A leg support's length is set by a flat steel bar sliding in a strut. This part locks the bar, and frees it when a button is pressed.

Positions are measured from the bar's mid-plane, positive toward the limb:

- Bar: −3 to 3 mm, with 8 mm round seats joined by a 5.4 mm slot.
- Guide: 3.2 to 8.5 mm, with an 8 mm bore and a 12 mm recess whose floor is at 7 mm.
- Closing plate: −5.2 to −3.2 mm, with a 5.1 mm hole.
- Button: it rests on the part's end at −13.9 mm, is held by an M3 x 8 screw through its 2.6 mm skin, and moves the part 3.8 mm toward the limb. A spring returns it.

The bar loads the part with 800 N along the strut. It must never leave the strut, even unlocked. Nothing may stand out of the guide when locked. 1200 a year.

The pin has to fill a seat when locked and pass the slot when pressed, so it is a stepped shaft, turned from heat-treated 42CrMo4.

A 7.9 mm collar runs in the guide and reaches 3.2 mm into the seat. Past its 0.3 mm chamfer the bearing pressure is 800 / (2.9 x 7.9) = 35 MPa. Pressed 3.8 mm, the collar clears the bar's face by 0.6 mm. The 5 mm neck then stands in the slot and lets the bar slide, but not come out.

The neck also runs in the closing plate, so the pin is held on both sides of the bar and cannot tip under load. The M3 thread in its end is 7.3 mm deep, and the drilled hole stops short of that plate, which leaves the loaded part of the neck solid.

An 11 mm head, 1.2 mm thick, stops the pin on the recess floor and lies 0.3 mm below the guide's face. A screwdriver slot in it holds the pin while the button's screw is tightened.

CAD program (build123d, mm):

```python
"""Lock pin, drawn with its head down: z = 0 is the end under the button, the bar's mid-plane lies at z = -13.9, and the limb is toward -z."""

import math
from build123d import *

PITCH = {3: 0.5, 4: 0.7, 8: 1.25}
TAP_DEPTH = {3: 7.3, 4: 9.1}
LEAD_IN = 0.3
BAR_T = 6
SEAT_D = 8
NECK_D = 5
LOCK_BITE = 3.2
LOCK_HEAD_D = 11
LOCK_HEAD_T = 1.2
LOCK_HEAD_X = 7
LOCK_PLAY = 0.1  # the pin runs in the guide with its collar and in the closing plate with its neck
DRIVER_SLOT_L, DRIVER_SLOT_W, DRIVER_SLOT_DEPTH = 7.5, 1.5, 1.5  # holds the pin against its screw
BUTTON_TOP = -16.5
BUTTON_SKIN = 2.6


def outline(corners):
    """A flat face through corners (u, v, radius)."""
    points, runs = [Vector(c[0], c[1]) for c in corners], []
    for k, (point, corner) in enumerate(zip(points, corners)):
        back, on = (points[k - 1] - point).normalized(), (points[(k + 1) % len(points)] - point).normalized()
        if corner[2]:
            half = math.acos(back.dot(on)) / 2
            reach = corner[2] / math.tan(half)
            runs.append([point + back * reach, point + (back + on).normalized() * corner[2] * (1 / math.sin(half) - 1), point + on * reach])
        else:
            runs.append([point])
    edges = []
    for run, following in zip(runs, runs[1:] + runs[:1]):
        if len(run) == 3:
            edges.append(Edge.make_three_point_arc(*run))
        if (following[0] - run[-1]).length > 1e-6:
            edges.append(Edge.make_line(run[-1], following[0]))
    return face_up(edges)


def face_up(edges):
    face = Face(Wire(edges))
    return face if face.normal_at().Z > 0 else -face


def drill_depth(size, depth):
    """Depth of the tap drill's full diameter under a blind thread."""
    return depth + 1.6 * PITCH[size]


def tapped(size, depth):
    """The room of a blind tapped hole, down from z = 0, with the point of a 140 degree drill."""
    core, bottom = (size - PITCH[size]) / 2, drill_depth(size, depth)
    with BuildPart() as hole:
        with BuildSketch(Plane.XZ):
            Polygon((0, 0), (0, -bottom - core * math.tan(math.radians(20))), (core, -bottom), (core, -depth), (size / 2, -depth), (size / 2, 0), align=None)
        revolve(axis=Axis.Z)
    return hole.part


def shaft(steps, thread=None):
    """A turned piece from its top end down: steps (diameter, length), chamfered ends, and a blind thread (size, depth) in the top."""
    with BuildPart() as piece:
        with BuildSketch(Plane.XZ):
            points = shaft_profile(steps)
            add(outline([(0, 0, 0), *[(r, z, 0) for r, z in points], (0, points[-1][1], 0)]))
        revolve(axis=Axis.Z)
        if thread:
            add(tapped(*thread), mode=Mode.SUBTRACT)
    return piece.part


def shaft_profile(steps):
    """Points (radius, z) of steps that grow downward, each with a lead-in."""
    points, z, before = [], 0, 0
    for diameter, length in steps:
        lead = min(LEAD_IN, diameter / 2 - before)
        points += [(diameter / 2 - lead, z)] * (lead == LEAD_IN) + [(diameter / 2, z - LEAD_IN), (diameter / 2, z - length)]
        z, before = z - length, diameter / 2
    return points[:-1] + [(before, z + LEAD_IN), (before - LEAD_IN, z)]


LOCK_END = BUTTON_TOP + BUTTON_SKIN
LOCK_COLLAR_X = BAR_T / 2 - LOCK_BITE
LOCK_PIN = dict(steps=[(NECK_D, LOCK_COLLAR_X - LOCK_END), (SEAT_D - LOCK_PLAY, LOCK_HEAD_X - LOCK_COLLAR_X), (LOCK_HEAD_D, LOCK_HEAD_T)], thread=(3, TAP_DEPTH[3]))
LOCK_PIN_L = LOCK_HEAD_X + LOCK_HEAD_T - LOCK_END

with BuildPart() as pin:
    add(shaft(**LOCK_PIN))
    with BuildSketch(Plane.XY.offset(-LOCK_PIN_L)):
        SlotOverall(DRIVER_SLOT_L, DRIVER_SLOT_W)
    extrude(amount=DRIVER_SLOT_DEPTH, mode=Mode.SUBTRACT)

result = pin.part
```
